- Hinge pin for a folding drone arm, and the part that keeps the hinge's springs compressed.
- Datum: z = 0 on the arm's axis; the pin stands 14 mm to one side of it.
- Fork: upper cheek bored 12 mm; lower cheek bored 8 mm down to a seat at z = −10, then M6 × 1 right through.
- The arm's lug turns on the pin in an 8 mm bore. Disc springs with an 8.2 mm bore lie in it, and must be held down at z = 6.05 against 1.8 kN.
- A locking sleeve slides over the knuckle, so nothing may stand outside a 24.45 mm radius from the arm's axis.
- The pin must not unscrew as the arm turns. Assembly is from above, at 5.5 N·m.
- Outdoors, greased, washed often.
- Yearly need: 1,200.

One stepped pin does three jobs. Its 11.96 mm head runs in the upper cheek, its 7.96 mm shank carries the lug, and its M6 end pulls it down onto the seat. The head's underside at z = 6.05 sets the springs' height, whatever the tightening torque.

Tightening the greased pin to 5.5 N·m gives about 5.5 / (0.15 × 0.006) = 6.1 kN. That exceeds the springs' 1.8 kN, so the seat stays closed and grips the pin as the arm turns. The 4.7 mm undercut above the thread, which lets the shoulder seat squarely, sees 6,100 / 17.3 = 353 MPa.

That stress, the wear and the washing call for 420 stainless, turned, hardened and tempered to a tough 32 HRC, with both journals ground afterwards and the pin passivated.

The head ends at z = 14, where its outer corner just stays inside the knuckle's radius. It is therefore driven by a sunk 5 mm hexagon, 4 mm deep.

CAD program (CadQuery, mm):

```python
"""Fold pin. z = 0 is the arm's axis."""

import math

import cadquery as cq

PIN_D = 8
PIN_HEAD = 12
PIN_PLAY = 0.04
FORK_GAP = 14
TONGUE_PLAY = 0.3
PIN_TOP, PIN_SEAT, PIN_TIP, PIN_THREAD, PIN_UNDERCUT, PIN_KEY = 14, -10, -17.5, 6, (4.7, 2), (5, 4)  # the tempered pin seats in the lower cheek at 5.5 N m and needs 3 to come loose, against 0.9 of rub; its head runs in the upper one and loads the springs
DISC_STACK = 5.75
DISC_SEAT = (16.2, 6.7)
SHIM_T = 0.3
FRICTION_T = 1
LUG_FACES = (FORK_GAP / 2 - TONGUE_PLAY, FRICTION_T - FORK_GAP / 2)
DISC_Z = LUG_FACES[0] - DISC_SEAT[1]
DISC_TOP = DISC_Z + SHIM_T + DISC_STACK


head, r, bolt, neck = (PIN_HEAD - PIN_PLAY) / 2, (PIN_D - PIN_PLAY) / 2, PIN_THREAD / 2, PIN_UNDERCUT[0] / 2
pin = (
    cq.Workplane("XZ")
    .polyline([
        (0, PIN_TIP), (bolt - 0.7, PIN_TIP), (bolt, PIN_TIP + 0.7), (bolt, PIN_SEAT - PIN_UNDERCUT[1]),
        (neck, PIN_SEAT - PIN_UNDERCUT[1]), (neck, PIN_SEAT), (r - 0.3, PIN_SEAT), (r, PIN_SEAT + 0.3),
        (r, DISC_TOP), (head - 0.5, DISC_TOP), (head, DISC_TOP + 0.5), (head, PIN_TOP), (0, PIN_TOP),
    ])
    .close()
    .revolve(360, (0, 0), (0, 1))
)
key = (
    cq.Workplane("XY", origin=(0, 0, PIN_TOP))
    .polygon(6, PIN_KEY[0] / math.cos(math.pi / 6))
    .extrude(-PIN_KEY[1])
)

result = pin.cut(key)
```
